- Joins two neighbouring AA cells in series at the end wall of a toy's battery bay.
- Datum: the point on the wall midway between the two cell axes, which lie 7.25 mm to either side. The bay's floor is 7.15 mm below it and the lid 7.35 mm above.
- One cell meets the part with its plus pole, a nub of 5.1 mm. At the other, a coil spring of 5 mm outside and 4 mm inside has to be centred and soldered on. The spring is on the left in half of the places and on the right in the others.
- A rib on the floor at the datum, 1.2 mm wide, 2.8 mm high and 1.5 mm out from the wall, locates the part sideways.
- The next contact begins 12.5 mm to one side and must not be touched.
- Cells are pushed in past it by hand. The spring presses with 2 to 7 N.
- Current: 0.5 A, 1.3 A at stall.
- 20,000 a year.

Because the coil spring supplies the contact force and the wall backs the part, this can be a flat plate of plain DC01 steel, 0.3 mm thick. It needs no spring temper. Nickel plating keeps the contact clean and takes solder.

One stamping makes the outline, 21 x 14.1 mm, and two embossed buttons on the cell axes. Each is 0.5 mm high, 2.8 mm across the top and 3.8 mm at the foot. The foot fits inside the spring's 4 mm bore, and the same button meets a plus pole. So one plate serves both hands. The 45° flanks let a pole slide over as the cell goes in.

Notches of 1.3 x 3 mm straddle the rib; with one at top and bottom, the plate fits either way up. A 1.5 mm hole lies in the middle. The neck left there is 6.6 x 0.3 mm, and even at 1.3 A the plate drops only about a millivolt.

Double-sided tape, 0.1 mm thick and cut to the plate's outline, sticks its back to the wall. The rib stops it only sideways, so without the tape it would tip over or fall out with its spring once the lid and the cells are off. The tape goes on after the spring is soldered, so that the heat doesn't spoil it. A cell drawn out drags on it with about 7 N x 0.3 = 2 N, which is little for some 260 mm² of tape, and the spring takes up the 0.1 mm.

The part in FreeCAD (millimetres):

```python
"""Cell link."""

import FreeCAD as App
import Part
from FreeCAD import Vector

CELL_PITCH = 14.5
STRIP_T, BUTTON_D, BUTTON_H, WIRE_HOLE = 0.3, 2.8, 0.5, 1.5
CONTACT_BACK, CONTACT_H, CONTACT_REACH, CONTACT_NOTCH = 2, 14.1, 10.5, (1.3, 3)
BUTTONS = (CELL_PITCH / 2, -CELL_PITCH / 2)  # along a contact, from its notches
cells = 2

back = CONTACT_REACH if cells == 2 else CONTACT_BACK

# the back, at z = 0, is taped to the wall
plate = Part.makeBox(CONTACT_REACH + back, CONTACT_H, STRIP_T, Vector(-back, -CONTACT_H / 2, 0))
for y in (-CONTACT_H / 2, CONTACT_H / 2):
    plate = plate.cut(Part.makeBox(CONTACT_NOTCH[0], 2 * CONTACT_NOTCH[1], STRIP_T,
                                   Vector(-CONTACT_NOTCH[0] / 2, y - CONTACT_NOTCH[1], 0)))
plate = plate.cut(Part.makeCylinder(WIRE_HOLE / 2, STRIP_T))

buttons = [Part.makeCone(BUTTON_D / 2 + BUTTON_H, BUTTON_D / 2, BUTTON_H, Vector(x, 0, STRIP_T))
           for x in BUTTONS[:cells]]
hollows = [button.translated(Vector(0, 0, -STRIP_T)) for button in buttons]
plate = plate.fuse(buttons).cut(hollows).removeSplitter()

result = plate
Part.show(result)
```
